- Closes a robot's hand grip and offers the tool beyond it a standard face.
- Datum: grip axis and the outer face; depths run back toward the grip.
- Outer face: ISO 9409-1-50-4-M6, with a 63 h8 boss, 31.5 H7 recess free to 6 mm depth for a tool's spigot, four M6 on a 50 mm circle and a 6 H7 pin hole.
- Grip core: a stem 32 mm across ends at 18 mm depth. It has four M5 threads on a 20 mm circle and a 3 mm dowel 11.5 mm off the axis, midway between two threads and on the pin hole's side, standing 3.5 mm out. The screws are M5 × 20 and need 10 mm of thread.
- Grip shells: 72 mm across, but flat on the key side, 28.7 mm from the axis. They end at 22.2 mm depth at their seam, sloping to 22.6 at front and back. A foam ring, 48 to 69.5 mm across and 2 mm thick, seals them.
- Load: 200 N sideways, 112 mm beyond the face and 123 mm off the axis.
- Handled in gloves, near spatter. 1,500 a year.

The standard fixes the outside and the core fixes the inside; my task is the metal between. The M5 heads are 5 mm high, and a standard tool's spigot may need 6 mm of the recess above them, so the recess is 12 mm deep and leaves 7 mm free. A recess of 8 mm would hide the heads and suit the M5 × 20 screws, but leave the spigot only 3 mm. The web on the stem is 6 mm thick, and the dowel's 4 mm hole stays blind in it. Through this web an M5 × 20 would go 14 mm into the core and could bottom before it clamps. I therefore ask the grip core's designer to change the screws to M5 × 16, which keeps the 10 mm of thread.

The push twists the joint with 200 × 0.123 = 25 N m. By friction on a 20 mm circle that asks about 4.1 kN of each M5, which it can give. The dowel sets the angle.

The body is 73 mm across, so its edge covers the shells. A well 70 mm wide and 1 mm deep holds the foam ring, and the shells squeeze it from 2 mm to between 1.2 and 1.6. The rim round the well shields the foam from sparks, except at the shells' flat key side: there up to 6 mm of a full ring would lie open toward the robot. I ask the ring's designer to cut it straight on that side, 28 mm from the axis, so that it ends 0.7 mm under the shell's edge, in a slot 1.5 mm high. The ring is stuck into the well with its straight side to the keys: seen from the core, a quarter turn clockwise from the dowel's hole.

All these features are round, so I turn it from 6061 bar and drill it.

The part in CadQuery (millimetres):

```python
"""End flange. z runs outward along the grip's axis from the grip's other end: the outer face is at z = 137, and depths count back from there."""

import cadquery as cq

PITCH = {2: 0.4, 2.5: 0.45, 3: 0.5, 4: 0.7, 5: 0.8, 6: 1, 8: 1.25, 12: 1, 16: 1.5}
TAP_DRILL = {2: 1.6, 2.5: 2.05, 3: 2.5, 4: 3.3, 5: 4.2, 6: 5, 8: 6.8, 12: 11, 16: 14.5}
CLEAR = {2: 2.4, 2.5: 2.9, 3: 3.4, 4: 4.5, 5: 5.5, 6: 6.6, 8: 9}  # ISO 273 medium
DOWEL = 3
DOWEL_SOCKET = 4
ISO_BOSS, ISO_CIRCLE, ISO_RECESS, ISO_PIN, ISO_DEPTH = 63, 50, 31.5, 6, 6  # ISO 9409-1-50-4-M6
GRIP_END = 115
END_D = 73
END_THICK = 17
GRIP_FACE = 137
CORE_D = 32
CORE_CIRCLE = 20
CORE_SEAT = 4
END_RECESS = 12  # 5 for the M5 heads, 7 free for a tool's spigot; the web left takes M5 x 16
END_WELL = (70, 1)


def up(z):
    return cq.Workplane("XY", origin=(0, 0, z))


ISO_PIN_SPOT = [(ISO_CIRCLE / 2, 0)]
CORE_PIN_SPOT = [(CORE_D / 2 - 4.5, 0)]


def end_flange_outline():
    """(radius, z) of the half section, chamfers included."""
    well, floor = END_WELL[0] / 2, GRIP_END + END_WELL[1]
    core, rim, boss, recess = CORE_D / 2, END_D / 2, ISO_BOSS / 2, ISO_RECESS / 2
    seat, shoulder, web = GRIP_END + CORE_SEAT, GRIP_END + END_THICK, GRIP_FACE - END_RECESS
    return [
        (0, seat),
        (core, seat),
        (core, floor + 0.5),
        (core + 0.5, floor),
        (well, floor),
        (well, GRIP_END),
        (rim - 0.8, GRIP_END),
        (rim, GRIP_END + 0.8),
        (rim, shoulder - 1.5),
        (rim - 1.5, shoulder),
        (boss, shoulder),
        (boss, GRIP_FACE - 0.5),
        (boss - 0.5, GRIP_FACE),
        (recess + 0.5, GRIP_FACE),
        (recess, GRIP_FACE - 0.5),
        (recess, web),
        (0, web),
    ]


result = (
    cq.Workplane("XZ")
    .polyline(end_flange_outline())
    .close()
    .revolve(360, (0, 0, 0), (0, 1, 0))
    # clearance holes for the core's M5 screws
    .copyWorkplane(up(GRIP_FACE - END_RECESS))
    .polarArray(CORE_CIRCLE / 2, 45, 360, 4)
    .hole(CLEAR[5])
    # M6 threads at their full diameter, with the tap drill running on below
    .copyWorkplane(up(GRIP_FACE))
    .polarArray(ISO_CIRCLE / 2, 45, 360, 4)
    .cboreHole(TAP_DRILL[6], 6, 10.2, depth=10.2 + 1.8 * PITCH[6])
    # reamed hole for the ISO pin
    .copyWorkplane(up(GRIP_FACE))
    .pushPoints(ISO_PIN_SPOT)
    .cskHole(ISO_PIN, ISO_PIN + 0.6, 90, depth=ISO_DEPTH)
    # socket for the core's dowel
    .copyWorkplane(up(GRIP_END + CORE_SEAT))
    .pushPoints(CORE_PIN_SPOT)
    .circle((DOWEL + 0.2) / 2)
    .cutBlind(DOWEL_SOCKET)
)
```
